- Holds a limit switch that sees a gantry car coming, 70 mm before the car meets its buffer.
- Datum: the centre of the end stop's top face, 38.1 mm along the track and 100 mm across. Two M10 screws, 76 mm apart across the track, hold the stop down through this face.
- The switch is an M12 cylinder with two nuts, 17 mm across flats. Its axis lies 135.4 mm toward the car and 85 mm to one side.
- The car's top passes 13.6 mm below the datum. The switch looks down at it from 2.5 mm.
- The buffer stands 40 mm out from the stop's face, toward the car. It and the plate on the car that meets it are round, 50 mm across and centred 23.15 mm below the datum. They rise 1.9 mm above it, so within 10 mm of the middle nothing may jut out over them.
- A rib on the car reaches 66 mm to the switch's side. Even with the buffer squeezed flat it stays at least 78 mm from the datum.
- Some stops need the switch on the left, others on the right.
- Load: the switch, 25 g, and its cable. 180 a year.

With so little load, a flat piece of 3.04 mm S235 is enough. It is laser-cut, tumbled and zinc plated. It lies under the heads of the stop's own two screws, in 11 mm holes, so it needs no fastening of its own. In front of the buffer it ends flush with the stop's face. Its edge leaves that face only from 18 mm to the side, where the buffer's round top lies more than 5 mm below the datum.

From the stop a 28 mm wide arm runs out to the switch. Its inner edge stays 71 mm to the side, 5 mm clear of the rib. It slants back toward the stop only from 70 mm out, where the rib never arrives.

The switch sits in a 12.5 mm hole between its two nuts, which set the 2.5 mm gap. The lower nut is 4 mm thick and stays 9.6 mm above the car.

There are no bends or countersinks, so the same piece turned over serves the other hand.

The part in CadQuery (millimetres):

```python
"""Switch bracket. It holds the switch to one side, clear of the rib on the car."""

import cadquery as cq

SHEET = 3.04
PLATE_6 = 6.35
CLEARANCE = {3: 3.4, 4: 4.5, 5: 5.5, 6: 6.6, 8: 9, 10: 11, 12: 13.5, 16: 17.5, 20: 24}
STOP = (38.1, 100, 76.2)
STOP_PITCH = 76
BUFFER_L = 40
SWITCH_LEAD = 70
SWITCH_ASIDE = 85

STOP_BOLTS = [(0, -STOP_PITCH / 2), (0, STOP_PITCH / 2)]
SWITCH_AT = (-STOP[0] / 2 - BUFFER_L - PLATE_6 - SWITCH_LEAD, SWITCH_ASIDE)

x, y, tip, near, far = STOP[0] / 2, STOP[1] / 2, SWITCH_AT[0] - 14, SWITCH_ASIDE - 14, SWITCH_ASIDE + 14

result = (
    cq.Workplane("XY")
    .polyline([(-x, -y), (x, -y), (x, y), (-40, far), (tip, far), (tip, near), (-70, near), (-x, 20)])
    .close()
    .extrude(SHEET)
    .edges("|Z")
    .fillet(3)
    .faces(">Z")
    .workplane(origin=(0, 0, SHEET))
    .pushPoints(STOP_BOLTS)
    .hole(CLEARANCE[10])
    .pushPoints([SWITCH_AT])
    .hole(12.5)
)
```
